Design the disc that joins a prosthetic hand's frame to its wrist rim. Origin: wrist axis, on the rim's top face; y points to the back of the hand.

**Below:** the rim has a spigot 17.96 mm across and 0.7 mm high, and four M2.5 screws coming up at radius 18.6 mm, at 45° and every 90°.
**Above:** the frame's flat foot has M2.5 threads at x ±13, y -8 and 7. There is up to 4.5 mm between rim and foot.
**Around:** two plastic shells close to a 43.6 mm bore and must seal here.
**Through:** four 4 mm balls with springs, at radius 13.2 mm and 54, 126, 234 and 306°; and a flat lead from a central contact, whose 7.8 mm wide boss must not turn. The lead's plug is 15 mm wide and leaves toward the back.

The joint takes 30 N m of tilt. 120 a year, in splashing water.

Everything round is turned from aluminium 7075 in line with the wrist axis; holes and slot are then milled, and the disc is anodised.

It is 43.4 mm across and 3.5 mm thick. That leaves room in the edge for an O-ring groove, 2 mm wide and 1.1 mm deep, for a 1.5 mm cord that seals against the shells. An 18 mm recess, 0.8 mm deep, centres the rim.

Tilt pulls on the screws: 30 N m over the 26 mm between two rows puts about 570 N on each rim screw, or 810 N on one alone when the hand tilts straight away from it, so their holes are threaded through the full thickness. The frame's screws go up from below, with heads countersunk flush so that the rim lies flat over them. They are pulled harder, as their rows are only 15 mm apart from front to back: about 1000 N each, and up to 1150 N on one when the hand tilts aslant. That is 340 MPa on the 3.39 mm² of an M2.5 thread, so they must be of class 8.8 at least.

An 8 mm slot keys the contact's boss and leads to a 16 × 4.2 mm window that passes the plug. Rounded corners keep about 1 mm between window and seal groove. The ball and spring holes are 4.2 mm.

The part in build123d (millimetres):

```python
"""Platform. z points up into the hand; the rim's top face, where the brief has its origin, lies at z = 8.5."""

import math
from build123d import *

FOOT_HOLES = [(x, y) for x in (-13, 13) for y in (-8, 7)]
RIM_Z = (6.5, 8.5)
PLATFORM_D, PLATFORM_TOP, PILOT, RIM_SCREW_R = 43.4, 12, (18, 0.8), 18.6
LEAD_SLOT, PLUG_WINDOW, PLUG_WINDOW_Y = (8, -4), (16, 4.2), 16.3  # width and start of the wrist lead's slot; the window that passes its plug
DETENT_R = 13.2
DETENT_ANGLES = (54, 126, 234, 306)
DETENT_BALL = 4
O_RING_GROOVE = (2, 1.1)
CSK_D = {2: 4.48, 2.5: 5.6}  # ISO 10642 heads


def profile(points):
    """A face through points: (u, v) is a corner, (u, v, r) a rounded one, ((u, v), (u, v)) an arc through the first to the second."""
    edges, at = [], points[0][:2]
    for p in [*points[1:], points[0]]:
        if isinstance(p[0], tuple):
            edges.append(Edge.make_three_point_arc(at, *p))
            at = p[1]
        elif math.dist(at, p[:2]) > 1e-6:
            edges.append(Edge.make_line(at, p[:2]))
            at = p[:2]
    face = Face(Wire(edges))
    for u, v, r in (p for p in points if len(p) == 3):
        face = face.fillet_2d(r, [face.vertices().sort_by_distance((u, v, 0))[0]])
    return face if face.normal_at().Z > 0 else -face


def polar(r, angle, about=(0, 0)):
    return about[0] + r * math.cos(math.radians(angle)), about[1] + r * math.sin(math.radians(angle))


def rod(d, at, along, length):
    return Solid.make_cylinder(d / 2, length, Plane(at, z_dir=along))


def hole(d, at, along, depth):
    add(rod(d, at, along, depth), mode=Mode.SUBTRACT)


def countersink(d, at, along):
    add(Solid.make_cone(d / 2 + 0.2, 0.2, d / 2, Plane(Vector(at) - Vector(along) * 0.2, z_dir=along)), mode=Mode.SUBTRACT)


RIM_HOLES = [polar(RIM_SCREW_R, 45 + 90 * k) for k in range(4)]
DETENTS = [polar(DETENT_R, angle) for angle in DETENT_ANGLES]
DETENT_BORE = DETENT_BALL + 0.1
O_RING_Z = (RIM_Z[1] + PLATFORM_TOP) / 2


def platform_outline():
    r, seat = PLATFORM_D / 2, RIM_Z[1] + PILOT[1]
    root, low, high = r - O_RING_GROOVE[1], O_RING_Z - O_RING_GROOVE[0] / 2, O_RING_Z + O_RING_GROOVE[0] / 2
    return [(0, seat), (PILOT[0] / 2, seat), (PILOT[0] / 2, RIM_Z[1]), (r - 0.2, RIM_Z[1]), (r, RIM_Z[1] + 0.2), (r, low), (root, low), (root, high), (r, high), (r, PLATFORM_TOP - 0.3), (r - 0.3, PLATFORM_TOP), (0, PLATFORM_TOP)]


with BuildPart() as part:
    with BuildSketch(Plane.XZ):
        add(profile(platform_outline()))
    revolve()
    with BuildSketch(Plane.XY.offset(RIM_Z[1])):  # the way of the wrist's lead
        (width, start), r = LEAD_SLOT, 1.6
        add(profile([(-width / 2, start, r), (width / 2, start, r), (width / 2, PLUG_WINDOW_Y), (-width / 2, PLUG_WINDOW_Y)]))
        with Locations((0, PLUG_WINDOW_Y)):
            RectangleRounded(*PLUG_WINDOW, r)
    extrude(amount=PLATFORM_TOP, mode=Mode.SUBTRACT)
    for at in RIM_HOLES:
        hole(2.5, (*at, RIM_Z[1]), (0, 0, 1), PLATFORM_TOP)
    for at in FOOT_HOLES:
        hole(2.7, (*at, RIM_Z[1]), (0, 0, 1), PLATFORM_TOP)
        countersink(CSK_D[2.5], (*at, RIM_Z[1]), (0, 0, 1))
    for at in DETENTS:
        hole(DETENT_BORE + 0.1, (*at, RIM_Z[1]), (0, 0, 1), PLATFORM_TOP)

result = part.part
```
